Roof of a 5-inch quadcopter, 400 a year. A 220 g battery lies across it under a 20 mm strap, and a 160 g action camera is mounted at the front.

From the centre, x to the tail:
- It rests on posts at (±30.2, ±20.6) and (62.7, 0), and on two camera guards at (−47.9, ±13). An M3 screw comes down at each.
- The guards' lips stand in front of it at x = −53.9. The flight camera needs the space between them: |y| < 9.5 at the front edge, narrowing to |y| < 5 at x = −49.
- The battery is centred at x = 12 and about 40 mm wide. Nothing may stand up at the three rear screws. The action camera's mount sits on the front four.
- An XT60 plug must pass through ahead of the battery.
- An antenna mount closes round the tail with a 4.5 mm inner radius and flanks at 39.5 degrees.

In a crash the strap pulls up with 100 N at each end of the battery. Leads and strap must not chafe. Keep it cheap.

The strap pull and the flush rear screws set the thickness. In 2.5 mm glass-epoxy a countersink 1.45 mm deep still leaves 1.05 mm of full bore. The sheet is drilled and routed, and costs far less than carbon.

Two pairs of slots, 22 by 3.8 mm, let the strap go round a bar at each end of the battery. Each bar is 2.2 mm wide. Taken as a freely supported beam, it sees 140 MPa under 100 N, about half of what the laminate bears.

A window of 17.5 by 11 mm passes the battery plug. The front is a fork that leaves room for the flight camera and rests on the guards. The tail is a 4.3 mm radius, 0.2 mm inside the antenna mount.

The front four holes stay plain, for screws with washers under the action camera's mount. All edges except the screw holes' are chamfered 0.4 mm, also inside the windows, where strap and leads would chafe.

The part in CadQuery (millimetres):

```python
"""Top plate."""

import math
import cadquery as cq


class Lobe(tuple):
    """A round end (x, y, radius) of an outline, about a centre. The other stations of an outline are corners (x, y, radius)."""


PLATE_T = 2.5
EDGE = 0.4  # chamfer on both faces
CLEAR_D = 3.2
HEAD_D, HEAD_RIM = 5.6, 0.25  # ISO 14581 countersunk head
SINK_D = HEAD_D + 2 * HEAD_RIM
POST_X, POST_Y = 30.2, 20.6  # the four corner posts
TAIL_X = 62.7
CHEEK_Y = 13
CAGE_TOP_X = -47.9  # the screws into the camera guards; 10 mm long, they end clear of the flight camera
WAIST_Y = 19.3
FORK_X = -53.7
TOP_LOBE_R = 4.3
TOP_HALF = [Lobe((TAIL_X, 0, TOP_LOBE_R)), (49.3, 16.6, 4), (39, 17, 12), Lobe((POST_X, POST_Y, TOP_LOBE_R)), (22.3, WAIST_Y, 10),
            (-21.5, WAIST_Y, 12), Lobe((-POST_X, POST_Y, TOP_LOBE_R)), (-42, 18.2, 15), (-48.5, 17.3, 10), (FORK_X, 15.6, 0.6),
            (FORK_X, 10.1, 0.6), (-47.7, 9.6, 4.5)]
TOP_WINDOW = [(46.4, 2.8, 2), (56.2, 2.8, 2), (46.4, 10.7, 2)]
PLUG_X, PLUG_L, PLUG_W, PLUG_R = -29, 17.5, 11, 2.5  # passes an XT60 battery plug
STRAP_XS, STRAP_SLOT_L, STRAP_SLOT_W = (-6, 0, 32, 38), 22, 3.8  # for a 20 mm strap


def both_sides(x, y):
    return [(x, -y), (x, y)]


def four_corners(x, y):
    return both_sides(-x, y) + both_sides(x, y)


def flipped(stations):
    """The same stations on the other side of the x axis, in the opposite order."""
    return [type(s)((s[0], -s[1], s[2])) for s in reversed(stations)]


def whole(half):
    return half + flipped([s for s in half if s[1]])


def outline(stations):
    """A closed wire of straight lines and tangent arcs through corners and round lobes; past lobes it runs counter-clockwise."""
    spots = [(cq.Vector(s[0], s[1]), s[2] if isinstance(s, Lobe) else 0) for s in stations]
    ways = []
    for (a, ra), (b, rb) in zip(spots, spots[1:] + spots[:1]):
        step = b - a
        heading = math.atan2(step.y, step.x) + math.asin((ra - rb) / step.Length)
        ways.append(cq.Vector(math.cos(heading), math.sin(heading)))
    up = cq.Vector(0, 0, 1)
    bends = []
    for station, (at, lobe), come, go in zip(stations, spots, ways[-1:] + ways, ways):
        if lobe:
            bends.append((at + come.cross(up) * lobe, at + go.cross(up) * lobe))
        else:
            lead = station[2] * math.tan(come.getAngle(go) / 2)
            bends.append((at - come * lead, at + go * lead))
    first = bends[0][1]
    wire = cq.Workplane("XY").moveTo(first.x, first.y)
    for start, end in bends[1:] + bends[:1]:
        wire = wire.lineTo(start.x, start.y).tangentArcPoint((end.x, end.y), relative=False)
    return wire.close()


POSTS = four_corners(POST_X, POST_Y)
TAIL = [(TAIL_X, 0)]
CAGE_TOPS = both_sides(CAGE_TOP_X, CHEEK_Y)
WASHERED = CAGE_TOPS + POSTS[:2]
FLUSH = POSTS[2:] + TAIL

plug = (
    cq.Workplane("XY")
    .box(PLUG_L, PLUG_W, PLATE_T, centered=(True, True, False))
    .edges("|Z").fillet(PLUG_R)
    .translate((PLUG_X, 0, 0))
)
straps = (
    cq.Workplane("XY")
    .pushPoints([(x, 0) for x in STRAP_XS])
    .slot2D(STRAP_SLOT_L, STRAP_SLOT_W, 90)
    .extrude(PLATE_T)
)

plate = (
    outline(whole(TOP_HALF)).extrude(PLATE_T)
    .cut(outline(TOP_WINDOW).extrude(PLATE_T))
    .cut(outline(flipped(TOP_WINDOW)).extrude(PLATE_T))
    .cut(plug)
    .cut(straps)
    .faces("<Z or >Z").edges().chamfer(EDGE)  # also where the strap and the battery lead pass
)

result = (
    plate.faces(">Z").workplane(origin=(0, 0, PLATE_T))
    .pushPoints(WASHERED).hole(CLEAR_D)
    .pushPoints(FLUSH).cskHole(CLEAR_D, SINK_D, 90)
)
```
